- Outer side plate of a rope winch on a facade robot; 30 a year, in spray.
- Datum: drum axis and mid-length. Places are (toward wall, up), mm.
- Reducer outside, face 56 from mid-length: 70 spigot, four M8 threads 10 deep on an 85 circle, at 45°.
- Drum flanges, 144 across, end 42 from mid-length.
- Spooling screw at (24, 138): 608 bearing, 46 to 53 from mid-length. Limit switch outside, M4 at ±34.
- Tie rods, 10 across, end 47 from mid-length: (−24, 138), (−77, 100), (66, −81).
- The rope-laying frame reaches 50.5 from mid-length, between −33 and 72, 109 to 119 up.
- Base plate at −104: M6 at −17 and 22. Cross tube at 86: M6, 160 up.
- Electronics on top at 185: M6 at −64 and 24. Bulkhead at −90: M5 at −25 and 164 up. Guard at 82: M4 at −55 and 40 up.
- Rope 900 N, torque 58 N m.

Everything bolts to this plate, much of it to its edges, so thickness comes first. In 12 mm of 6061-T6 an M6 thread in the edge keeps 3 mm on either side.

The outline and windows are laser-cut. The seats for reducer, bearing and tie rods are then machined in one holding, because they set the shafts' alignment. The tie rods sit 3 mm deep, which leaves 44 mm from mid-length to the plate's inner face.

The drum flange runs only 2 mm from that face, so the reducer's screw heads sink into a recess of 102 mm, 5 mm deep. The 7 mm left lets an M8 x 16 enter 9 mm. Torque loads each screw with 58/(4 x 0.0425) = 341 N.

The bearing seat is 9 mm deep and leaves a 3 mm lip. At the end of its stroke the rope-laying frame would hit the plate by 6.5 mm, so it runs into a 140 x 64 window. Three smaller windows save weight.

The part in build123d (millimetres):

```python
"""Winch plate A."""

import math
from functools import cache
from build123d import *

SIDES = (1, -1)  # right, left
LEAD_IN = 0.5  # chamfer at the mouths of bores and the ends of shafts
PITCH = {3: 0.5, 4: 0.7, 5: 0.8, 6: 1, 8: 1.25, 10: 1.5, 12: 1.5, 16: 1.5, 18: 1, 20: 1.5, 22: 1.5, 25: 1.5}  # metric threads; fine from M12
CLEAR = {3: 3.4, 4: 4.5, 5: 5.5, 6: 6.6, 8: 9, 10: 11}  # ISO 273 medium
BEARINGS = {"608": (8, 12.5, 22, 7), "6001": (12, 17.1, 28, 8), "6002": (15, 20.4, 32, 9), "6004": (20, 27, 42, 12)}  # bore, inner ring, outside, width
TUBE_D = 40
FRAME_Y = 20  # middle of the tubes
FRAME_FRONT = FRAME_Y - TUBE_D / 2
BASE_Z = 765
BASE_T = 6
DECK_Z = BASE_Z + BASE_T
RUNG_Z = (855, 1035, 1305)
WINCH_SEAT = FRAME_FRONT - 2  # the rung's sleeves stand proud; they are faced and drilled after welding, in one holding with the winches' holes in the base plate
DRUM_Y, DRUM_Z = -88, 875
WINCH_X, PLATE_T = (26, 138), 12  # outer faces of the right winch's side plates
WINCH_GAP = WINCH_X[1] - WINCH_X[0] - 2 * PLATE_T
WINCH_FRONT, WINCH_BACK, WINCH_TOP, INNER_TOP = -178, -6, 1060, 1046  # only the outer plates carry the electronics case
PLATE_OUTLINES = [[(-118, DECK_Z), (WINCH_BACK, DECK_Z), (WINCH_BACK, 1014), (WINCH_SEAT, 1020), (WINCH_SEAT, top), (WINCH_FRONT, top), (WINCH_FRONT, 828)] for top in (INNER_TOP, WINCH_TOP)]  # y and z
PLATE_WINDOWS = [(-83, 965, 140, 64), (-143, 1022, 36, 28), (-76, 804, 80, 26)]  # y, z, width, height; the roller frame runs into the first
HUB_WINDOWS = [[(-144, 878, 44, 84), (-37, 875, 38, 90)], [(-156, 892, 22, 60)]]  # beside the drum's shaft, in an inner and an outer plate
WINDOW_R = 6
REDUCER_RECESS = (102, 5)
SPOOL_SEAT, SPOOL_HOLE, FLOAT = 46, 18, 0.6  # the 608s' inner faces from the middle; both bearings in an inner plate float in H7 seats
PLATE_FEET = (-105, -66)
M7 = 0.01
REDUCER_HOLES = 85
REDUCER_SPIGOT = (70, 2.5)
SPOOL_Y = -64
SPOOL_Z = 1013
LIMIT_HOLES = 68
TIE_D, TIE_SEAT, TIE_RODS = 10, 3, [(-112, SPOOL_Z), (-165, 975), (-22, 794)]  # bright bar, h9; their ends sit in H7 seats, which put the plates in line; the first keeps the carriage from turning
WINCH_GUARD_SCREW_Z = (820, 915)
BULKHEAD_SCREW_Z = (850, 1039)
MOUNT_Y = (-152, -64)
SPOOL_DEPTH = SPOOL_SEAT + BEARINGS["608"][3] - WINCH_GAP / 2
PLATE_BORES = [(BEARINGS["6004"][2], BEARINGS["608"][2], SPOOL_DEPTH + FLOAT), (REDUCER_SPIGOT[0], BEARINGS["608"][2] - M7, SPOOL_DEPTH)]  # inner and outer plate: the drum's bore, the 608's seat and its depth
CORNERS = [(a * math.sqrt(0.5), b * math.sqrt(0.5)) for a in SIDES for b in SIDES]  # four holes on a circle of radius 1
REDUCER_SCREWS = [(DRUM_Y + a * REDUCER_HOLES / 2, DRUM_Z + b * REDUCER_HOLES / 2) for a, b in CORNERS]


def at(x, y, z, way=(0, 0, 1), x_dir=None):
    """A place whose z points that way."""
    return Location(Plane((x, y, z), x_dir=x_dir or ((0, 1, 0) if abs(way[0]) > 0.5 else (1, 0, 0)), z_dir=way))


RIGHT = (1, 0, 0)
LEFT = (-1, 0, 0)
BACK = (0, 1, 0)
FRONT = (0, -1, 0)
HANGING = (Align.CENTER, Align.CENTER, Align.MAX)


def drill(d, depth):
    """A hole down from each current location."""
    Cylinder(d / 2, depth, align=HANGING, mode=Mode.SUBTRACT)


def tap(d, depth):
    """A blind tapped hole down from each current location; its core hole runs three pitches further and ends in the drill's point."""
    core, deep = round(d - PITCH[d], 1), depth + 3 * PITCH[d]
    drill(d, depth)
    drill(core, deep)
    with Locations((0, 0, -deep)):
        Cone(0, core / 2, 0.3 * core, align=HANGING, mode=Mode.SUBTRACT)


def lead_in(d):
    """A chamfer at the mouth of a bore, at each current location."""
    Cone(d / 2, d / 2 + LEAD_IN, LEAD_IN, align=HANGING, mode=Mode.SUBTRACT)


@cache
def winch_plate(outer):
    """Drawn in the robot's y (toward the wall) and z (up), with the drum's axis at (-88, 875). The solid's own z starts at the plate's outside, 56 from the drum's mid-length, and runs toward the drum; the seats open that way. An outer plate centres the reducer, an inner one holds the floating bearings."""
    (bore, seat, depth), middle = PLATE_BORES[outer], PLATE_T / 2
    with BuildPart() as plate:
        with BuildSketch() as outline:
            Polygon(*PLATE_OUTLINES[outer], align=None)
            fillet(outline.vertices().filter_by(lambda v: v.Y == PLATE_OUTLINES[outer][2][1]), 5)
            for y, z, width, height in PLATE_WINDOWS + HUB_WINDOWS[outer]:
                with Locations((y, z)):
                    RectangleRounded(width, height, WINDOW_R, mode=Mode.SUBTRACT)
        extrude(amount=PLATE_T)
        with Locations((DRUM_Y, DRUM_Z, PLATE_T)):
            drill(bore, PLATE_T)
            lead_in(bore)
        with Locations((SPOOL_Y, SPOOL_Z, PLATE_T)):
            drill(seat, depth)
            lead_in(seat)
            drill(SPOOL_HOLE, PLATE_T)
        with Locations([(y, z, PLATE_T) for y, z in TIE_RODS]):
            drill(TIE_D, TIE_SEAT)
            drill(CLEAR[5], PLATE_T)
        with Locations([at(y, DECK_Z, middle, FRONT) for y in PLATE_FEET]):
            tap(6, 12)
        with Locations(at(WINCH_SEAT, RUNG_Z[1], middle, RIGHT)):
            tap(6, 15)
        if outer:
            with Locations((DRUM_Y, DRUM_Z, PLATE_T)):
                drill(*REDUCER_RECESS)
            with Locations([(y, z, PLATE_T) for y, z in REDUCER_SCREWS]):
                drill(CLEAR[8], PLATE_T)
            with Locations([(SPOOL_Y + s * LIMIT_HOLES / 2, SPOOL_Z, PLATE_T) for s in SIDES]):
                drill(4, PLATE_T)
            with Locations([at(y, WINCH_TOP, middle, BACK) for y in MOUNT_Y]):
                tap(6, 10)
            with Locations([at(WINCH_FRONT, z, middle, LEFT) for z in BULKHEAD_SCREW_Z]):
                tap(5, 10)
            with Locations([at(WINCH_BACK, z, middle, RIGHT) for z in WINCH_GUARD_SCREW_Z]):
                tap(4, 8)
    return plate.part


result = winch_plate(outer=True)
```
